Two folding blades are carried on a drone's motor by this part, together with a bridge 22 mm wide that ties the tops of the blade pivots. From the motor's top face and shaft axis, the motor offers M4 threads at (±9, ±15) and a 12 mm pilot 3 mm high; the pivots stand at x = ±42, each an M5 bolt from above through an 8 mm steel sleeve, 14 mm long, which sits 1.7 mm deep in this part and in the bridge, with a blade root 28 mm wide between them. Each blade pulls outward with 2.2 kN and lifts 59 N about 270 mm from the shaft, must swing at least 90° each way but not much further, and the built-up propeller must come off the motor in one piece; 600 a year, outdoors.

Hub and bridge work as a frame: each takes half of the pull, and together they take the bending from lift. That allows a centre web only 5 mm thick beyond the foot. On its own it would see about 130 MPa from lift.

The hub is milled from 6061-T6 and anodised. It is 106 mm long, with a 40 mm wide waist for the four motor screws. Their heads sit in 7.5 mm counterbores that just clear the 22 mm bridge, so a key reaches them with the blades on. A 12.05 mm bore centres the hub on the pilot.

The blade pads are 12 mm above the motor. Each has an 8 mm seat, 1.7 mm deep, for the sleeve, and 7.3 mm of M5 thread below it.

A post 4.5 mm thick beside each blade stops its swing at about 95°. The posts end 0.3 mm below the bridge, so the bolts clamp the sleeves and not the posts.

CAD program (CadQuery, mm):

```python
"""Propeller hub."""

import cadquery as cq

CLEAR = {3: 3.4, 4: 4.5, 5: 5.5}
LEAD_IN = 0.5
SHAFT_D = 12
HUB_SCREW, HUB_SCREW_SEAT, HUB_SCREW_ROOM = (9, 15), 6.5, 7.5  # beside the bridge, so that a balanced propeller goes on and off as a whole
HUB_WAIST, HUB_FOOT, HUB_WEB, HUB_PAD, HUB_POST, HUB_END_R = (12, 20), 3, 8, 12, (22.5, 27, 12), 11
BLADE_PIVOT = 42
ROOT_T = 8
WASHER_T = 1
BLADE_SLEEVE_D = 8
BLADE_SLEEVE_SEAT = 1.7
BLADE_DISC_ROOM = 0.6
BRIDGE_Z = HUB_PAD + ROOT_T + 2 * WASHER_T + BLADE_DISC_ROOM
POST_CORNER_R, POST_SHORT = 2, 0.3

(inner, outer, half), (x, y), r = HUB_POST, HUB_WAIST, HUB_END_R

quarter = [(x + 2, y), (inner + 1, half + 1), (BLADE_PIVOT + r, r)]
side = [(-u, v) for u, v in quarter[::-1]] + quarter
plate = (
    cq.Workplane("XY", origin=(0, 0, HUB_FOOT))
    .polyline(side + [(u, -v) for u, v in side[::-1]])
    .close()
    .extrude(HUB_PAD - HUB_FOOT)
)
plate = plate.edges("|Z").filter(lambda e: abs(e.Center().x) > inner).fillet(r - 1)
plate = plate.edges("|Z").filter(lambda e: abs(e.Center().x) < x + 3).fillet(6)

foot = (
    cq.Workplane("XY")
    .rect(2 * (x + 1), 2 * (y - 0.5))
    .extrude(HUB_FOOT)
    .edges("|Z")
    .fillet(4)
)
gap = (
    cq.Workplane("XY", origin=(0, 0, HUB_WEB))
    .rect(2 * inner, 2 * y)
    .extrude(HUB_PAD - HUB_WEB)
)
posts = (
    cq.Workplane("XY", origin=(0, 0, HUB_PAD))
    .pushPoints([(-(inner + outer) / 2, 0), ((inner + outer) / 2, 0)])
    .rect(outer - inner, 2 * half)
    .extrude(BRIDGE_Z - POST_SHORT - HUB_PAD)
    .edges("|Z")
    .fillet(POST_CORNER_R)
)

hub = (
    plate.union(foot)
    .cut(gap)
    .union(posts)
    .copyWorkplane(cq.Workplane("XY", origin=(0, 0, HUB_PAD)))
    .pushPoints([(-BLADE_PIVOT, 0), (BLADE_PIVOT, 0)])
    .cboreHole(5, BLADE_SLEEVE_D, BLADE_SLEEVE_SEAT)
    .copyWorkplane(cq.Workplane("XY", origin=(0, 0, HUB_WEB)))
    .rarray(2 * HUB_SCREW[0], 2 * HUB_SCREW[1], 2, 2)
    .cboreHole(CLEAR[4], HUB_SCREW_ROOM, HUB_WEB - HUB_SCREW_SEAT)
    .copyWorkplane(cq.Workplane("XY", origin=(0, 0, HUB_WEB)))
    .pushPoints([(0, 0)])
    .hole(SHAFT_D + 0.05)
)

result = (
    hub.faces("<Z")
    .edges("%CIRCLE")
    .edges(cq.selectors.RadiusNthSelector(-1))
    .chamfer(LEAD_IN)
)
```
